We need the bottom half of a portable 400 V socket box, 20,000 a year. It stands outdoors or hangs from a 10 mm hook, down to −25 °C.

Datum: box centre in the seam plane, z toward the ground, cable end at y −75.

- The upper half is 94 x 150 mm. Its sealing groove, 1.9 wide and 3.0 deep, runs 1.75 inside the walls and round the inside of the corner screws. Its 2 mm sponge cord must press to 1.4. Beside each opening the groove turns out through the wall, 28.5 from the opening's middle, to meet the flange's gasket, a ring 52 inside and 62 outside.
- Screws 2.9 x 16 join the halves at x ±42.8, y ±70: driven from below at the cable end, from above at the other, where 11.5 mm enters this half.
- Each wall takes half of a 52 mm opening, centred on the seam, and a 75 mm square flange. Its 3.9 mm screws sit 30 either side, at z 30, and reach 11.2 mm in at the cable end, 9.2 elsewhere.
- Socket lids hang to z 38.2.
- The cable gland ends at y −105.
- Hanging load: 50 N, centre of mass near the datum.

The shell must insulate, seal and survive knocks in the cold, so it is injection moulded in flame-retardant impact polypropylene. Sides are 3.5 mm and the floor 3 mm.

A tongue 1.4 wide and 1.6 high enters the 3.0 mm groove and leaves the cord 1.4 mm. The drafted walls carry upright pads, so the flanges sit square. Pilot holes behind them are 11 mm deep at the sides and 13 at the ends, beyond the screws' points.

Four hollow feet, 5 mm high, put the ground at z 45, clear of the lids; hollow, they make no thick lumps in the floor.

The hanging eye is part of the moulding. Its 12.5 mm hole lies at y −149, with its near edge 38 mm past the gland, so the hook clears the gland. At the root the eye is 70 x 3 mm. The hook pulls at the hole's far edge and leans about 16° out of the eye's plane: 50 x 0.27 x 82 / 105 = 11 MPa.

CAD program (CadQuery, mm):

```python
"""Lower shell. Drawn floor uppermost, z toward the ground: the eye points to -y. Its face toward the seam slopes 0.6 degrees, so that the mould's slide can draw."""

import cadquery as cq
from math import cos, radians, sin, tan

draft = 1
slope = tan(radians(0.6))  # draft of bores, barrels and posts
box_w, box_l, half_h, box_r = 94, 150, 40, 5
wall, top_t = 3.5, 3
foot_d, foot_h, foot_x, foot_y = 12, 5, 40, 59
notch_x, notch_y, notch_step, ledge_h, boss_h, screw_seat = 39.5, 65.5, 2, 6, 20, 4.5
corner_x, corner_y = 42.8, 70
flute, round_screw = (notch_x, notch_y), (corner_x - 1.8, corner_y - 1.8)
side_pad, end_pad, pad_h = 92, 76, 38.5
groove_x, groove_w, groove_l, groove_deep = 42, 6, 94, 5
pocket_w, pockets = 7.5, [(3, 7), (9, 22), (23.6, 29.6), (31.2, 41), (42.6, 48.5)]
eye_w, eye_t, eye_d, eye_y, eye_apex, eye_r, eye_shoulder = 82, 3, 12.5, 149, 198, 26, 116
opening_d, side_pilot, end_pilot, eye_rib = 52, 11, 13, 3.9
tongue_w = 1.4
tongue_h = 1.6
cord_end = 28.5
flange_pilot = 3.1
small_pilot = 2.3
small_hole = 3.3
centres = 60


def revolved(*profile):
    """A solid of revolution about z, from (radius, z) corners."""
    return cq.Workplane("XZ").polyline(profile).close().revolve(360, (0, 0, 0), (0, 1, 0))


def post(d, root, tip):
    """A drafted post or core pin, d across at its root."""
    return revolved((0, root), (d / 2, root), (d / 2 - abs(tip - root) * slope, tip), (0, tip))


def tube(d, bore, root, tip):
    """A tube whose wall thins toward its tip."""
    lean = abs(tip - root) * slope
    return revolved((bore / 2, root), (d / 2, root), (d / 2 - lean, tip), (bore / 2 + lean, tip))


def rounded(width, length, radius):
    """The plan of a rectangle with rounded corners."""
    return cq.Sketch().rect(width, length).vertices().fillet(radius)


def shell_body(inset, height, notch):
    """A drafted body inside the shell's outline, with its corners notched from (x, y) outward."""
    x, y = box_w / 2 - inset, box_l / 2 - inset
    nx, ny = notch[0] - inset, notch[1] - inset
    corners = [
        (x, -ny), (x, ny), (nx, ny), (nx, y), (-nx, y), (-nx, ny),
        (-x, ny), (-x, -ny), (-nx, -ny), (-nx, -y), (nx, -y), (nx, -ny),
    ]
    plan = cq.Sketch().polygon(corners + corners[:1]).vertices().fillet(1.5 if inset else 2.5)
    return cq.Workplane().placeSketch(plan).extrude(height, taper=draft)


walls = [
    cq.Plane((reach / 2 * cos(a), reach / 2 * sin(a), 0), (-sin(a), cos(a), 0), (cos(a), sin(a), 0))
    for a, reach in zip(map(radians, (0, 90, 180, 270)), (box_w, box_l, box_w, box_l))
]


def half_shell():
    """The seam lies at z = 0. The screws' heads sit at -y, their bosses at +y."""
    ceiling = half_h - top_t
    shell = shell_body(0, half_h, flute).faces(">Z").edges().fillet(0.6)
    # a second, small flute at each corner
    shell = shell.cut(
        cq.Workplane()
        .rarray(box_w, 2 * notch_y, 2, 2)
        .placeSketch(rounded(2 * notch_step, 2 * notch_step, 0.8))
        .extrude(half_h, taper=-draft)
    )
    for side, height in ((-1, ledge_h), (1, boss_h)):
        shell = shell.union(
            cq.Workplane(origin=(0, side * (box_l / 2 - 10), 0))
            .placeSketch(rounded(box_w, 20, box_r))
            .extrude(height, taper=draft)
        )
    for face, width in zip(walls, (side_pad, end_pad) * 2):
        pad = (
            cq.Sketch()
            .push([(0, pad_h / 2)])
            .rect(width, pad_h)
            .reset()
            .vertices(">Y")
            .fillet(2)
        )
        shell = shell.union(cq.Workplane(face).placeSketch(pad).extrude(-2))
    shell = shell.cut(shell_body(wall, ceiling, flute))
    for side, height in ((-1, ledge_h), (1, boss_h)):
        end = cq.Workplane().box(2 * box_w, box_l, 2 * half_h).translate((0, side * box_l / 2, 0))
        shell = shell.cut(shell_body(wall, height - top_t, round_screw).intersect(end))

    # Walls round the blind grooves and pockets
    first, last = pockets[0][0], pockets[-1][1]
    shell = shell.union(
        cq.Workplane(origin=(0, 0, ceiling))
        .pushPoints([(1 - groove_x, 0), (groove_x - 1, 0)])
        .placeSketch(rounded(groove_w + 3, groove_l + 5, 2))
        .extrude(-groove_deep, taper=draft)
    )
    shell = shell.union(
        cq.Workplane(origin=(0, (first + last) / 2, ceiling))
        .placeSketch(rounded(pocket_w + 5, last - first + 5, 2))
        .extrude(-groove_deep, taper=draft)
    )

    # Bosses for the flange screws
    rise = ceiling + 0.5 - centres / 2
    wide = 8.3 / 2
    narrow = wide - rise * tan(radians(draft))
    outline = (
        cq.Workplane()
        .moveTo(-4, 0)
        .threePointArc((0, -4), (4, 0))
        .lineTo(narrow, 0)
        .lineTo(wide, rise)
        .lineTo(-wide, rise)
        .lineTo(-narrow, 0)
        .close()
        .val()
    )
    boss = cq.Face.makeFromWires(outline)
    for face, deep in zip(walls, (side_pilot, end_pilot) * 2):
        for x in (-centres / 2, centres / 2):
            root = cq.Location(face) * cq.Location((x, centres / 2, -deep - 2), (1, 0, 0), -draft)
            shell = shell.union(
                cq.Workplane(obj=cq.Solid.extrudeLinear(boss.moved(root), face.zDir * deep))
            )

    shell = shell.cut(
        cq.Workplane(origin=(0, 0, half_h))
        .pushPoints([(-groove_x, 0), (groove_x, 0)])
        .slot2D(groove_l, groove_w, 90)
        .extrude(-groove_deep, taper=draft)
    )
    for start, end in pockets:
        shell = shell.cut(
            cq.Workplane(origin=(0, (start + end) / 2, half_h))
            .placeSketch(rounded(pocket_w, end - start, 0.6))
            .extrude(-groove_deep, taper=draft)
        )
    for face in walls:
        opening = post(opening_d, 0, -wall - 1).val().moved(cq.Location(face))
        shell = shell.cut(cq.Workplane(obj=opening)).cut(flange_cores(face))
    for x in (-corner_x, corner_x):
        shell = (
            shell.cut(post(6, ledge_h, screw_seat).translate((x, -corner_y, 0)))
            .cut(post(small_hole + 0.1, screw_seat, 0).translate((x, -corner_y, 0)))
            .cut(post(small_pilot + 0.1, 0, boss_h - 4).translate((x, corner_y, 0)))
        )
    return shell


def flange_cores(face):
    """Pilot holes of one wall; in the end walls a pocket over each keeps the boss thin."""
    at_end = abs(face.zDir.y) > 0.5
    deep = end_pilot if at_end else side_pilot
    cores = (
        cq.Workplane(face)
        .pushPoints([(-centres / 2, centres / 2), (centres / 2, centres / 2)])
        .circle(flange_pilot / 2 + 0.05)
        .extrude(-deep, taper=0.6)
    )
    if at_end:
        cores = cores.union(
            cq.Workplane(face)
            .pushPoints([(-centres / 2, centres / 2 + 5), (centres / 2, centres / 2 + 5)])
            .placeSketch(rounded(4, 3.4, 0.8))
            .extrude(-deep, taper=0.6)
        )
    return cores


def seam_band(width, height):
    """The tongue, along the seal's way. It passes inside the corner screw, and both ends turn out to meet a flange's gasket."""
    x, y, inner_x, inner_y = (size - wall / 2 for size in (box_w / 2, box_l / 2, *round_screw))
    corners = [(x, cord_end), (x, inner_y), (inner_x, inner_y), (inner_x, y), (cord_end, y)]
    h = width / 2
    near = [(px - h, py - h) for px, py in corners]
    far = [(px + h, py + h) for px, py in corners]
    band = (
        cq.Workplane()
        .polyline([
            (box_w / 2, cord_end - h), *near, (cord_end - h, box_l / 2),
            (cord_end + h, box_l / 2), *far[::-1], (box_w / 2, cord_end + h),
        ])
        .close()
        .extrude(-height)
    )
    for radius, points in ((1.5 - h, far[::2] + near[1::2]), (1.5 + h, near[::2] + far[1::2])):
        for px, py in points:
            corner = cq.selectors.NearestToPointSelector((px, py, -height / 2))
            band = band.edges(corner).fillet(radius)
    return band.mirror("XZ", union=True).mirror("YZ", union=True)


floor = half_h + foot_h
eye_face = cq.Plane((0, -box_l / 2, floor - eye_t), (1, 0, 0), (0, slope, 1))

root, neck = box_l / 2 - 6, end_pad / 2 - 3
half = [(neck, -root), (neck, -box_l / 2 - 6), (eye_w / 2, -box_l / 2 - 16), (eye_w / 2, -eye_shoulder), (0, -eye_apex)]
eye = (
    cq.Workplane(origin=(0, 0, floor))
    .polyline(half + [(-x, y) for x, y in half[-2::-1]])
    .close()
    .extrude(-eye_t - 1)
    .edges("|Z and <Y")
    .fillet(eye_r)
    .edges("|Z and (<X or >X)")
    .fillet(15)
)
eye = eye.cut(cq.Workplane(eye_face).rect(2 * eye_apex, 2 * eye_apex).extrude(-10))
eye = eye.cut(cq.Workplane(origin=(0, -eye_y, floor)).circle(eye_d / 2).extrude(1.5 * eye_t, both=True))
rib_h = foot_h + 1
spread = 2 * rib_h * tan(radians(draft))
eye = eye.union(
    cq.Workplane(origin=(0, -root - eye_rib / 2, floor - rib_h))
    .rect(2 * neck + spread, eye_rib + spread)
    .extrude(rib_h, taper=draft)
)

shell = half_shell().union(seam_band(tongue_w, tongue_h)).union(eye)
for x in (-foot_x, foot_x):
    for y in (-foot_y, foot_y):
        shell = shell.union(tube(foot_d, foot_d - 5, half_h, floor).translate((x, y, 0)))

result = shell
```
